On the chest of a costumed reception robot, a mirror-bright strap links the two sides above the chest cups. Measure x from the centre plane and z from the floor.

- It lies on the chest shell, whose half width is about 117 mm. The front stands 82 mm ahead of the body axis at z 1350 and 75 mm at z 1395. Two soft swells, 9 mm high, are centred at x ±60, z 1362.
- A camera looks out through a 6 mm hole at x 0, z 1372.
- Loudspeaker holes fill x ±7, z 1304 to 1340.
- The cups reach up to about z 1375 at x ±65, and z 1356 at x ±26.
- It must read as a strap from several metres away.
- Visitors may touch it. Otherwise it is unloaded.
- 100 a year.

Camera, loudspeaker and cups leave a winding path, and the strap follows it. In the middle it runs from z 1350 to 1360, between the sound holes and the camera. It then climbs outwards to z 1398 at x ±81, and passes about 8 mm above the tops of the cups.

The band is about 10 mm high in the middle and 9 mm at its ends. Its wall is 3.2 mm thick, so that the edge throws a visible shadow on the shell.

The back must follow two swells and a curved chest, which a bent flat strip would not do. Printing in resin gives that face directly, with 0.22 mm left for glue. The front is then painted in chrome. The strap has no holes or screws, because glue along 162 mm of width holds so light a piece.

The model, in CadQuery:

```python
"""Chest strap."""

import math
import cadquery as cq

BOND = 0.22
TRIM_WALL = 3.2
WAIST_SEAM = 1173
SHELL_LEAN = 0.07
CHEST = ((1160, 104, -81, 0, 70, 2.5), (1180, 104, -81, 0, 70, 2.5), (1215, 108, -81, 0, 71, 2.5), (1255, 112, -82, 0, 77, 2.6), (1305, 117, -83, 0, 83, 2.8), (1350, 118, -82, 0, 85, 3),
         (1395, 116, -75, 0, 80, 3.3), (1435, 116, -63, 0, 68, 3.6), (1458, 115, -56, 0, 59, 3.6), (1471, 108, -53, 0, 55, 3.2), (1481, 88, -51, 0, 52, 2.6),
         (1489, 64, -50, 0, 50, 2.2), (1495, 53, -49, 0, 49, 2), (1504, 48, -48, 0, 48, 2))
CHEST_SWELLS = ((60, 1362, 40, 36, 9),)  # x, z, width, height, rise
ARMOUR_BACK = -10
CHEST_STRAP = ((0, 1360), (10, 1361), (23, 1377), (81, 1398), (81, 1389), (26, 1368), (14, 1351), (0, 1350))
SIDES = (1, -1)


def row_at(rows, z):
    """The row of a table at height z, on curves that pass through its rows and never overshoot them."""
    k = min(max(sum(r[0] <= z for r in rows) - 1, 0), len(rows) - 2)

    def rate(i, c):
        i = min(max(i, 0), len(rows) - 2)
        return (rows[i + 1][c] - rows[i][c]) / (rows[i + 1][0] - rows[i][0])

    def slope(i, c):
        p, q = rate(i - 1, c), rate(i, c)
        return 2 * p * q / (p + q) if p * q > 0 else 0

    h = rows[k + 1][0] - rows[k][0]
    t = (z - rows[k][0]) / h
    return [(1 + 2 * t) * (1 - t) ** 2 * rows[k][c] + t * (1 - t) ** 2 * h * slope(k, c) + t * t * (3 - 2 * t) * rows[k + 1][c] + t * t * (t - 1) * h * slope(k + 1, c)
            for c in range(1, len(rows[0]))]


def oval(t, half, depth, n):
    """A point of a section at angle t from the front. n: 2 an ellipse, 4 nearly square."""
    s, c = math.sin(t), math.cos(t)
    r = (abs(s) ** n + abs(c) ** n) ** (-1 / n)
    return half * r * s, -depth * r * c


def relief(swells, x, z):
    """How far pairs of swells (x, z, width, height, rise) lift the front at x, z."""
    return sum(rise * math.exp(-((x - s * a) / w) ** 2 - ((z - b) / h) ** 2) for a, b, w, h, rise in swells for s in SIDES)


def figure(rows, swells=(), lean=0):
    """The surface through rows (z, half width, front, widest line, back, n), as a function of angle and height.
    lean drafts the flanks for a forming tool."""
    def point(t, z):
        half, front, mid, back, n = row_at(rows, z)
        ahead = max(math.cos(t), 0)
        x, y = oval(t, half, mid - front if ahead else back - mid, n)
        return x * (1 + lean * y / half), mid + y - relief(swells, x, z) * min(1, 2 * ahead), z
    return point


def levels(point, z0, z1, step):
    """Heights at even steps along the surface."""
    fine = [z0 + (z1 - z0) * k / 400 for k in range(401)]
    run = [0]
    for a, b in zip(fine, fine[1:]):
        run.append(run[-1] + max(math.dist(point(t, a), point(t, b)) for t in (0, math.pi / 2, math.pi)))
    count = max(round(run[-1] / step), 4)
    heights = [z0]
    for k in range(1, count):
        s = run[-1] * k / count
        i = sum(r <= s for r in run) - 1
        heights.append(fine[i] + (fine[1] - fine[0]) * (s - run[i]) / (run[i + 1] - run[i]))
    return [*heights, z1]


def lifted(point, t, z, out, level=False):
    """The point that lies out above the surface; with level, at the same height."""
    along = cq.Vector(*point(t + 0.004, z)) - cq.Vector(*point(t - 0.004, z))
    up = cq.Vector(*point(t, z + 0.05)) - cq.Vector(*point(t, z - 0.05))
    normal = along.cross(up).normalized()
    if level:
        normal = cq.Vector(normal.x, normal.y, 0) * (1 / (1 - normal.z ** 2))
    return cq.Vector(*point(t, z)) + normal * out


def surface(point, heights, out, count):
    """The face that lies out above the surface, and its lower and upper rims."""
    turns = [math.tau * k / count - math.pi for k in range(count)]
    grid = [[lifted(point, t, z, out, z in (heights[0], heights[-1])) for t in turns] for z in heights]
    face = cq.Face.makeSplineApprox([row + row[:1] for row in grid], tol=0.05, minDeg=3, maxDeg=3)
    rims = sorted((e for e in face.Edges() if e.IsClosed()), key=lambda e: e.Center().z)
    return face, [cq.Wire.assembleEdges([e]) for e in rims]


def layer(point, heights, inner, outer, count=64):
    """The wall between two offsets of a surface, open at both ends."""
    outside, rims = surface(point, heights, outer, count)
    inside, mouths = surface(point, heights, inner, count)
    ends = [cq.Face.makeFromWires(rim, [mouth]) for rim, mouth in zip(rims, mouths)]
    return cq.Solid.makeSolid(cq.Shell.makeShell([outside, inside, *ends])).fix()


def both(half):
    """A symmetric outline from its half at +x."""
    return [*half, *((-x, z) for x, z in reversed(half) if x)]


chest_front = figure(CHEST, CHEST_SWELLS, SHELL_LEAN)
wall = layer(chest_front, levels(chest_front, WAIST_SEAM - 3, 1410, 6), BOND, BOND + TRIM_WALL, 80)
outline = both(CHEST_STRAP)

pattern = cq.Workplane("XZ").workplane(offset=-ARMOUR_BACK).polyline(outline).close().extrude(120)

result = cq.Workplane(obj=wall).intersect(pattern)
```
